A kitchen scale's pointer is driven by a small brass rack that a light spring draws towards its pinion. Something has to stop the teeth from being pulled in too deep, and from jumping out when the scale is knocked. The rack has a lengthwise slot 2.7 mm wide for this. It slides up and down by some 20 mm and, measured forward from a fixed 1.5 mm steel plate behind it, wanders between 12.8 and 15.5 mm. The plate has a 3.4 mm hole in line with the slot. The depth of mesh has to be set on each scale at assembly and then stay. Side force is about 0.04 N in use, and it must not add drag. 100,000 a year, dry, indoors.

One round pin in the slot does both jobs: one side of the slot stops the teeth from wedging, the other stops them from jumping. At 2.5 mm the pin leaves 0.2 mm of play, so only one side touches at a time and drag stays low.

For the setting I use the loose hole. An M3 thread in 3.4 mm can shift 0.2 mm either way; the fitter moves the pin until the teeth just run free, then locks it with a nut behind the plate. A collar, 5.5 mm across and 1 mm thick, gives the nut something to pull against and holds the pin square. The thread is 5.5 mm long, enough for plate and nut.

The pin ends 18 mm in front of the plate, 2.5 mm beyond the rack's furthest position. It is headed from C10C wire with its collar, thread rolled and zinc plated, so no material is cut away.

The part in OpenSCAD (millimetres):

```openscad
/*
Rack guide. Stands in the rack's slot: one side keeps the teeth from wedging, the other from jumping. It is shifted in its hole until
the teeth just run free, and locked by its nut.
*/

$fn = 96;

M3 = 3;
GUIDE_D = 2.5;
GUIDE_L = 17;
GUIDE_COLLAR = [5.5, 1];
GUIDE_THREAD = 5.5;

// Total length of the first n steps.
function rise(steps, n) = n == 0 ? 0 : steps[n - 1][1] + rise(steps, n - 1);

// A round piece that rises from z by [diameter, length].
module stepped(z, steps) {
    rotate_extrude()
        for (i = [0 : len(steps) - 1])
            translate([0, z + rise(steps, i)])
                square([steps[i][0] / 2, steps[i][1]]);
}

stepped(-GUIDE_THREAD, [[M3, GUIDE_THREAD], GUIDE_COLLAR, [GUIDE_D, GUIDE_L]]);
```
